The last link of a robot arm carries a force sensor, a small circuit board and a socket for tools. z = 0 is the shoulder of the wrist's seam, positive toward the wrist.

- Wrist spigot: 77.9 mm across, 8.5 mm deep, sixteen radial M3 threads at z = 4.25, the first 11.25° from a 3 mm pin at 0°, z = 5. A 2 mm band, 90 mm outside, covers them.
- Force sensor: 62 mm across, back face at z = −23, four M4 from behind on a 55 mm circle, the first at 67.5°, and a 4 mm dowel at 180°. Inside 48 mm its back must touch nothing.
- Tool flange: 63 mm, moves slightly with the sensor, sealed by an O-ring in its own groove. Its face lies at z = −46.55 and must stand 6.5 mm proud.
- Board: 77 mm across, on 5 mm spacers, three M3 on a 69 mm circle at 30°, 135° and 225°.
- Tool socket: M8 × 0.5, at 315°, z = −8.
- 100 N load, 56 N m torque, IP54; 3,000 a year.

Nearly every face here is round and on one axis, so I turn it from both ends in 6061-T6. A casting would need the same cuts afterwards.

A floor at z = −19 splits it: board and wires behind, sensor in front, with a 16 mm hole between them. The floor is 4 mm thick where the sensor's rim bears and is cut back by 1 mm inside a 50 mm circle, so the measuring hub stays free. A 3 mm deep pilot centres the sensor.

Ahead of that the bore opens to 63.6 mm, which leaves 0.3 mm round the tool flange. The O-ring bridges this gap, so the sensor must be zeroed with it in place. The wall is 13 mm thick there, and the board's screws find their thread depth in it.

The socket sits on a milled flat, where 4 mm of wall holds its fine thread. The neck is 86 mm outside, with countersunk holes and a slot for the pin.

The model, in CadQuery:

```python
"""Tool housing."""

from math import cos, radians, sin
import cadquery as cq

WRIST_REACH = 116.55  # axis 5 to the tool face
PITCH = {3: 0.5}
CLEARANCE = {4: 4.5}
SUNK_HEAD = 2.24  # ISO 10642: head over thread
SUNK_DEPTH = 0.3  # countersunk heads lie so far under a round face
SLIP = 0.02
LEAD_IN = 0.5
BAND_T = 2
SEAM_PIN_D = 3
SEAM_PIN_BACK = 3.5
SEAM_SLOT_W = 3.04

R, MID, BAND = 45, 70, 8.5
BORE_R = 39
SCREW, SCREWS = 3, 16
NECK_R = R - BAND_T

TOOL_FACE = MID - WRIST_REACH
BOSS_R = 31.5
BOSS_H = 6.5
TOOL_FLOOR = -19
SENSOR_BACK = -23
SENSOR_R = 31
SENSOR_HUB_R, SENSOR_RELIEF = 24, 1  # the measuring hub is free of the housing, and the outer ring of the flange
TOOL_PIN_D = 4
SENSOR_OUTER_PIN = 180
SENSOR_OUTER = (27.5, (67.5, 157.5, 247.5, 337.5))
TOOL_POST_R = 34.5
TOOL_POSTS = (30, 135, 225)
SOCKET_ANGLE, SOCKET_Z, SOCKET_FLAT, SOCKET_FLAT_W = 315, -8, 43, 14


def polar(r, angle, z=0):
    return (r * cos(radians(angle)), r * sin(radians(angle)), z)


def radial(r, angle, z):
    """A workplane on the side of a cylinder, facing out of it."""
    return cq.Workplane(cq.Plane(origin=polar(r, angle, z), xDir=(0, 0, 1), normal=polar(1, angle)))


def chamfered(*corners):
    """An outline through corners (r, z); a third number breaks that corner."""
    points = []
    for before, (r, z, *edge), after in zip(corners[-1:] + corners[:-1], corners, corners[1:] + corners[:1]):
        here = cq.Vector(r, z)
        ends = [here + (cq.Vector(*other[:2]) - here).normalized() * edge[0] for other in (before, after)] if edge else [here]
        points += [(p.x, p.y) for p in ends]
    return points


SEAM_SLOT_DEPTH = SEAM_PIN_BACK + SEAM_PIN_D / 2 + 0.5


def make_pin_slot():
    """The slot in a neck's end that takes the spigot's pin: a seam closes in one position, with its screw holes in line."""
    return (
        cq.Workplane("XY", origin=(BORE_R - 1, 0, BAND - SEAM_SLOT_DEPTH))
        .box(NECK_R - BORE_R + 2, SEAM_SLOT_W, SEAM_SLOT_DEPTH, centered=(False, True, False))
    )


def tool_housing_outline():
    front, relief_r, relief = TOOL_FACE + BOSS_H, SENSOR_HUB_R + SENSOR_RELIEF, SENSOR_BACK + SENSOR_RELIEF
    return chamfered((BOSS_R + 0.3, front, LEAD_IN), (R - 0.2, front, 2), (R - 0.2, 0, 0.3),
                     (NECK_R, 0), (NECK_R, BAND), (BORE_R, BAND, LEAD_IN), (BORE_R, TOOL_FLOOR),
                     (8, TOOL_FLOOR, LEAD_IN), (8, relief, LEAD_IN), (relief_r, relief), (relief_r, SENSOR_BACK), (SENSOR_R + SLIP, SENSOR_BACK),
                     (SENSOR_R + SLIP, SENSOR_BACK - 3), (BOSS_R + 0.3, SENSOR_BACK - 4))


SOCKET_PLACE = radial(SOCKET_FLAT, SOCKET_ANGLE, SOCKET_Z)


def make_tool_housing():
    socket_flat = SOCKET_PLACE.rect(SOCKET_FLAT_W, 40).extrude(5)
    housing = (
        cq.Workplane("XZ")
        .polyline(tool_housing_outline())
        .close()
        .revolve(360, (0, 0), (0, 1))
        .cut(make_pin_slot())
        .cut(socket_flat)
    )

    # Sensor pin and screws, and tapped holes for the posts
    sensor_r, sensor_angles = SENSOR_OUTER
    floor_t = TOOL_FLOOR - SENSOR_BACK
    posts = [polar(TOOL_POST_R, a) for a in TOOL_POSTS]
    housing = (
        housing.copyWorkplane(cq.Workplane("XY", origin=(0, 0, TOOL_FLOOR)))
        .pushPoints([polar(sensor_r, SENSOR_OUTER_PIN)])
        .hole(TOOL_PIN_D - 0.02, floor_t)
        .pushPoints([polar(sensor_r, a) for a in sensor_angles])
        .hole(CLEARANCE[4], floor_t)
        .pushPoints(posts)
        .hole(3, 7)
        .pushPoints(posts)
        .hole(3 - PITCH[3], 7 + 2 * PITCH[3])
    )

    # Socket
    housing = housing.copyWorkplane(radial(SOCKET_FLAT, SOCKET_ANGLE, SOCKET_Z)).hole(8, 5)

    # Countersunk holes round the neck, at half the band's width; the first stands half a step from the pin
    for k in range(SCREWS):
        housing = (
            housing.copyWorkplane(radial(NECK_R, 360 * (k + 0.5) / SCREWS, BAND / 2))
            .cskHole(SCREW + 0.2, SUNK_HEAD * SCREW + 2 * SUNK_DEPTH, 90, depth=NECK_R - BORE_R + 1)
        )
    return housing


result = make_tool_housing()
```
